This part closes the motor of a robot's wrist joint and holds the shaft's rear bearing, 15 × 24 × 5, true within a 0.012 mm zone to the pilot that centres the plate in the motor's Ø40 H6 bore. Heights count from the housing's flat deck round that bore. The bearing lies from −4.5 to 0.5, free to slide under a wave spring that needs a 1.5 mm gap and gives 50 N. The motor's end turns fill radii 14.6 to 18 up to −2.5. Above, a brake star of radius 21.6 spins at 5.6 to 7.1, on a Ø30 flange that starts at 3.8; loose wires nearby must not touch the star. A Ø8 × 8 bush for the brake pin stands at radius 23, 120° from the port, its top at 5 and its lower 3 mm in a slot in the deck, and may take a blow of about 0.8 kN. Three M3 standoffs stand at radius 25, at ±52° and 180°. Wires pass on the port side, beyond 23 mm from the axis. The housing leaves Ø57. 12,000 a year.

Bearing seat and pilot must share an axis, so the plate is turned from 6061-T6 bar, then milled, drilled and reamed. The Ø39.99 pilot enters the motor's bore by 1.5 mm.

The bearing's seat is a sleeve that reaches down between the end turns, with 0.8 mm to spare, which saves height. A 1 mm lip at 2 mm backs the wave spring and leaves its 1.5 mm gap.

The middle is a 4.5 mm web, from the pilot's end at −1.5 up to 3, so the brake's flange clears it by 0.8 mm. From a radius of 17.5 mm outward the plate rises to 5, to hold the pin's bush with 1.5 mm of thick metal on its inner side. The bush is pressed into a 7.98 mm hole.

A fence, 1 mm thick and 6.5 high, stands 0.5 mm outside the star and keeps the wires off it. It is cut away round the standoffs and the bush. A flat 23 mm from the axis opens the way for the wires.

The model, in FreeCAD:

```python
"""Small bearing plate."""

import math
import FreeCAD as App
import Part
from FreeCAD import Vector

CENTRING = 0.005  # the pilot's radius is so much under its bore's, H6 on h6
SEAT = 0.01  # on the diameter of the motor bearings' seats, H7
PIN_PRESS = 0.02  # a pressed pin's hole is reamed so much under
LEAD_IN = 0.4
POST_INSET = 7  # standoffs and cap screws, from the outside
PIN_INSET, PIN_ANGLE = 9, 120  # brake pin
PIN_NECK = 1.8
BUSH_D = 8
WAY_INSET = 9  # flat of plate and board that the wires pass
REAR_BEARING = (15, 24, 5)  # 6802
PLATE_T, PLATE_WEB, PLATE_PILOT, PLATE_LIP = 5, 3, 1.5, 1
BUSH_WALL = 1.5
FENCE_Z, FENCE_T, FENCE_GAP, FENCE_BREAK = 11.5, 1, 0.5, 9
REAR_BEARING_Z = -4.5
POST_HOLE = 3.2

r = 32  # barrel
spread = 52  # two cap screws stand so many degrees beside the port, the third opposite
stator_r = 20
plate_r = r - 3.8
star_r = r - PIN_INSET - PIN_NECK / 2 - 0.5
post_angles = (spread, 180, -spread)


def polar(r, angle):
    return r * math.cos(math.radians(angle)), r * math.sin(math.radians(angle))


posts = [polar(r - POST_INSET, a) for a in post_angles]
pin = polar(r - PIN_INSET, PIN_ANGLE)


def section(points):
    """Half section for a revolve about Z: corners (r, z)."""
    corners = [Vector(x, 0, z) for x, z in points]
    return Part.Face(Part.makePolygon(corners + corners[:1]))


def plate_outline():
    """The rear bearing's seat reaches in between the end turns; the thick rim holds the brake pin's bush, and a fence keeps the wires off the star."""
    seat, pilot, rim, lip = (REAR_BEARING[1] + SEAT) / 2, stator_r - CENTRING, r - PIN_INSET - BUSH_D / 2 - BUSH_WALL, PLATE_WEB - PLATE_LIP
    inner, outer = star_r + FENCE_GAP, star_r + FENCE_GAP + FENCE_T
    return [(seat + LEAD_IN, REAR_BEARING_Z), (seat + 1.8, REAR_BEARING_Z), (seat + 1.8, -PLATE_PILOT), (pilot - LEAD_IN, -PLATE_PILOT), (pilot, LEAD_IN - PLATE_PILOT),
            (pilot, 0), (plate_r, 0), (plate_r, PLATE_T), (outer, PLATE_T), (outer, FENCE_Z), (inner, FENCE_Z), (inner, PLATE_T),
            (rim, PLATE_T), (rim, PLATE_WEB), (seat - 1.7, PLATE_WEB), (seat - 1.7, lip), (seat, lip), (seat, REAR_BEARING_Z + LEAD_IN)]


bottom = REAR_BEARING_Z - 1
height = FENCE_Z + 1 - bottom

piece = section(plate_outline()).revolve(Vector(0, 0, 0), Vector(0, 0, 1), 360)
piece = piece.cut(Part.makeBox(r, 2 * r, height, Vector(r - WAY_INSET, -r, bottom)))
for x, y in posts:
    piece = piece.cut(Part.makeCylinder(POST_HOLE / 2, height, Vector(x, y, bottom)))
piece = piece.cut(Part.makeCylinder((BUSH_D - PIN_PRESS) / 2, height, Vector(*pin, bottom)))
for x, y in posts + [pin]:
    piece = piece.cut(Part.makeCylinder(FENCE_BREAK / 2, FENCE_Z, Vector(x, y, PLATE_T)))

result = piece.removeSplitter()
Part.show(result)
```
